- One of two identical side discs of a small track wheel, for a robot sold to schools.
- Datum: the wheel axis, which runs 15 mm above the track's inner surface.
- A flanged ball bearing is pressed in from outside: 8 mm body, 2.5 mm wide in all, of which the 9.2 mm flange takes 0.6 mm.
- Three threaded posts join the discs. Their M3 screws sit on a 9 mm radius, 120° apart, with 5.5 mm heads outside.
- A fixed cap, 10.5 mm across, stands outside the bearing.
- The discs roll on the track, with its guides between them.
- Load: 12 N on each disc.
- Dry indoor floors, some grit. Low weight and an open look are wanted.
- Quantity: 16,000 a year.

The bearing's body is 1.9 mm long behind its flange, so a 2 mm sheet holds all of it. At 16,000 a year the disc is pierced and blanked from 6061-T6 in a progressive die.

The outside diameter is 30 mm, twice the axle's height above the track. Three windows lighten the disc and sit between the screws. They leave a rim 3.5 mm wide and about 3.3 mm of metal between the bearing seat and each window's flat side. Their corners are rounded to 1 mm.

Only about 1.6 mm remains between a screw hole and the nearest window. Punching both would distort that web, so the 3.2 mm screw holes are drilled later in a jig. The bearing seat is reamed there too, to 7.99 mm: a light press that suits a thin ring, as the flange already locates it endwise. The screw heads clear the fixed cap by 1 mm.

CAD program (build123d, mm):

```python
"""Road wheel disc."""

from math import sqrt
from build123d import *

T = 2  # sheet thickness
M3_CLOSE = 3.2
ROAD_D, ROAD_RIM_R, ROAD_HUB, ROAD_WINDOW, ROAD_POST_R, WINDOW_CORNER = 30, 11.5, 7.3, 7, 9, 1
NOTCH = (5.5, 3.5, 3)
BEARING_SEAT = 7.99  # a light press, as the thin ring needs; the flanges hold the wheel along its axle


def window_sketch(rim_r, hub, inner, outer, notched):
    """One of a disc's three windows, on the -x side: between the rim and a flat of the hub."""
    shoulder = sqrt(rim_r**2 - outer**2)
    with BuildSketch() as window:
        with BuildLine():
            Polyline((-shoulder, -outer), (-hub, -inner), (-hub, inner), (-shoulder, outer))
            ThreePointArc((-shoulder, outer), (-rim_r, 0), (-shoulder, -outer))
        make_face()
        if notched:
            mouth, floor, depth = NOTCH
            Polygon((-hub, -mouth / 2), (depth - hub, -floor / 2), (depth - hub, floor / 2), (-hub, mouth / 2), align=None)
        else:
            fillet(window.vertices(), WINDOW_CORNER)
    return window.sketch


window = window_sketch(ROAD_RIM_R, ROAD_HUB, ROAD_WINDOW, ROAD_WINDOW, False)
with BuildPart() as disc:
    with BuildSketch():
        Circle(ROAD_D / 2)
        with PolarLocations(0, 3):
            add(window, mode=Mode.SUBTRACT)
    extrude(amount=T)
    Hole(BEARING_SEAT / 2)
    with PolarLocations(ROAD_POST_R, 3):
        Hole(M3_CLOSE / 2)

result = disc.part
```
